In a drone's direct-drive motor, one fixed part holds the winding and the rotor's bearings. Heights are from its mounting face, where four M4 screws on a 12 × 9 mm half-pattern (30 mm circle) enter from below and a 21.9 mm spigot, 1 mm high, centres it. Two 10 × 22 × 6 mm bearings stand at 3 to 9 and 32 to 38 mm; the wound stator has a 60 mm bore and lies at 13 to 31 mm, and its coils overhang each end by 3 mm. The magnet ring turns round it, 93 mm inside and 97 outside, from 7 mm up. It must pass 6 N m of torque and 127 N of thrust either way, let cooling air through, and stand rain; 960 are needed a year.

Bearing seats and stator seat must be concentric, so this is a turned part. It is 6061-T6 bar, turned in two chuckings, then milled and drilled.

The bearings press in from both ends against shoulders at 9 and 32 mm, left by a 19 mm bore. Thrust either way therefore meets solid metal. The lower seat runs on to the mounting face and doubles as the socket for the spigot.

The stator is bonded on a 59.95 mm seat, against a 63 mm step. At 6 N m the bond carries 200 N over 3,400 mm², only 0.06 MPa.

A 96 mm disc, 3 mm thick, reaches under the ring's lower end with 1 mm of air. Six windows between 8 mm spokes let air up to the coils, and six 11 mm holes pass through the core inside the stator. The M4 threads are 9.5 mm deep and leave 2 mm of wall to the bearing seat.

The model, in build123d:

```python
"""Stator carrier."""

from build123d import *

MOTOR_SCREW = (12, 9)  # four M4 on a 30 mm circle
FOOT_D, BASE_D, BASE_Z = 38, 96, (3, 6)
BASE_WINDOW, SPOKE_W, SPOKES, WINDOW_R = (33, 44.5), 8, 6, 3.2
STATOR_STEP_D = 63
STATOR_ID = 60
STATOR_Z = (13, 31)
GLUE_GAP = 0.05
TOWER_D, TOWER_TOP, COOLING_HOLE_R, COOLING_HOLE_D = 27, 38, 21.5, 11
BEARING = (10, 22, 6)
BEARING_SEAT_D = BEARING[1] - 0.01
BEARING_Z, SHOULDER_D = (3, TOWER_TOP - BEARING[2]), 19
MOTOR_TAP_DEPTH, MOTOR_DRILL_DEPTH = 9.5, 12
EDGE = 0.5
NECK_R = 0.3
BOLT_D = 4
PITCH = {2.5: 0.45, 3: 0.5, 4: 0.7, 5: 0.8, 8: 1.25}
QUADRANTS = [(1, 1), (-1, 1), (-1, -1), (1, -1)]
UP = (Align.CENTER, Align.CENTER, Align.MIN)


def corners(x, y):
    return [(sx * x, sy * y) for sx, sy in QUADRANTS]


def turned(*profile, rounded=None):
    """A solid of revolution about z, from its outline of (radius, z); one corner may be rounded."""
    with BuildPart() as piece:
        with BuildSketch(Plane.XZ) as outline:
            Polygon(*profile, align=None)
            if rounded:
                fillet(outline.vertices().sort_by_distance(rounded)[0], NECK_R)
        revolve(axis=Axis.Z)
    return piece.part


def spoke_windows(inner, outer):
    with BuildSketch() as windows:
        Circle(outer)
        Circle(inner, mode=Mode.SUBTRACT)
        with PolarLocations(outer / 2, SPOKES, start_angle=180 / SPOKES):
            Rectangle(2 * outer, SPOKE_W, mode=Mode.SUBTRACT)
        fillet(windows.vertices(), WINDOW_R)
    return windows.sketch


bore, seat, tower = BEARING_SEAT_D / 2, (STATOR_ID - GLUE_GAP) / 2, TOWER_D / 2
with BuildPart() as piece:
    add(turned((bore + EDGE, 0), (FOOT_D / 2, 0), (FOOT_D / 2, BASE_Z[0]), (BASE_D / 2, BASE_Z[0]), (BASE_D / 2, BASE_Z[1]),
               (STATOR_STEP_D / 2, BASE_Z[1]), (STATOR_STEP_D / 2, STATOR_Z[0]), (seat, STATOR_Z[0]), (seat, STATOR_Z[1] - EDGE),
               (seat - EDGE, STATOR_Z[1]), (tower, STATOR_Z[1]), (tower, TOWER_TOP), (bore + EDGE, TOWER_TOP), (bore, TOWER_TOP - EDGE),
               (bore, BEARING_Z[1]), (SHOULDER_D / 2, BEARING_Z[1]), (SHOULDER_D / 2, BEARING_Z[0] + BEARING[2]),
               (bore, BEARING_Z[0] + BEARING[2]), (bore, EDGE)))
    extrude(spoke_windows(*BASE_WINDOW), amount=BASE_Z[1], mode=Mode.SUBTRACT)
    with PolarLocations(COOLING_HOLE_R, SPOKES):
        Hole(COOLING_HOLE_D / 2)
    with Locations(corners(*MOTOR_SCREW)):
        Cylinder(BOLT_D / 2, MOTOR_TAP_DEPTH, align=UP, mode=Mode.SUBTRACT)
        Cylinder((BOLT_D - PITCH[BOLT_D]) / 2, MOTOR_DRILL_DEPTH, align=UP, mode=Mode.SUBTRACT)

result = piece.part
```
